A mapping camera rides behind a laser scanner on a drone, and this bracket joins the two. Datum: the scanner's axis on its flat, upright rear face. That face has two M4 threads, 52 mm to either side at axis height. It also has cooling grooves from 19 to 45 mm aside, between 7 mm below and 15 mm above the axis, and cable sockets higher up; all must stay open. Below, the face ends in an arc of 68.5 mm radius, centred 10 mm above the axis. The camera sits in a frame with two forward arms, each 9 mm wide and 8 mm high. Their ends bear against the bracket's rear side and have M3 threads 37.5 mm aside, 51.4 mm below the axis. Camera and frame weigh about 0.45 kg, centred some 53 mm behind the bracket and 17 mm to the grip's side, and a hard landing triples that. The maker needs 100 a year.

All four threads face fore and aft, so a flat plate can join them without a bend. I cut it from 3 mm 6061-T6 sheet by laser.

It is a wide U. The two legs rise outside the cooling grooves: their inner edges are 46 mm from the middle beside the scanner, where the grooves end at 45 mm. Nothing crosses the face above, so the sockets stay free. At the bottom a band 12 mm high ties the legs together and takes the camera frame's screws. Their heads, 5.7 mm wide, sit on its front, just under the scanner's round edge: √(37.5² + 61.4²) − 68.5 − 2.85 = 0.6 mm clear of it.

The hard landing gives 0.45 × 3 × 9.81 = 13 N at 53 mm, or 0.7 N m. The frame's screws are 75 mm apart, so the leg on the grip's side takes up to (37.5 + 17)/75 = 73% of it, or 0.51 N m. Beside the scanner's screw holes 7 mm of each leg's width remains, which makes 510/(7 × 3²/6) = 49 MPa, a fifth of the 240 MPa at which the sheet yields. Holes are 4.5 mm for the scanner's screws and 3.4 mm for the frame's. Corners are rounded by 2 mm, and the plate is tumbled and left bare.

The model, in FreeCAD:

```python
"""Camera yoke, the bracket between scanner and camera. x runs aside, y up and z forward.
The scanner's axis is at x = 0, y = 146; the camera frame bears on z = 0, and z = 3 lies on the scanner's face."""

import FreeCAD as App
import Part
from FreeCAD import Vector

SIDES = (1, -1)
M3_CLEAR = 3.4
M4_CLEAR = 4.5
YOKE_T, YOKE_EAR = 3, (52, 146)
CAMERA_Z = 99
CAMERA_FRAME_T, CAMERA_FRAME_R, CAMERA_ARM_W = 8, 42, 9


def mirrored(points):
    return [(s * x, y) for x, y in points for s in SIDES]


def closed(half):
    """A whole outline from its half on +x."""
    return half + [(-x, y) for x, y in reversed(half) if x]


CAMERA_ARM_X = CAMERA_FRAME_R - CAMERA_ARM_W / 2
CAMERA_FRAME_Z = CAMERA_Z - CAMERA_FRAME_T
YOKE_SCREW_Z = CAMERA_FRAME_Z + 3.6

x, z = YOKE_EAR
outline = closed([(CAMERA_FRAME_R, CAMERA_FRAME_Z - 1), (CAMERA_FRAME_R, CAMERA_Z + 6), (x + 5.5, z - 14), (x + 5.5, z + 6), (x - 6, z + 6), (x - 6, z - 12),
                  (CAMERA_FRAME_R - 13, CAMERA_Z + 3)])
wire = Part.makePolygon([Vector(px, py, 0) for px, py in outline + outline[:1]])
yoke = Part.Face(wire).extrude(Vector(0, 0, YOKE_T))
yoke = yoke.makeFillet(2, [e for e in yoke.Edges if e.BoundBox.ZLength > YOKE_T / 2])

holes = [Part.makeCylinder(M4_CLEAR / 2, YOKE_T + 2, Vector(px, py, -1)) for px, py in mirrored([YOKE_EAR])]
holes += [Part.makeCylinder(M3_CLEAR / 2, YOKE_T + 2, Vector(px, py, -1)) for px, py in mirrored([(CAMERA_ARM_X, YOKE_SCREW_Z)])]
for hole in holes:
    yoke = yoke.cut(hole)

result = yoke
Part.show(result)
```
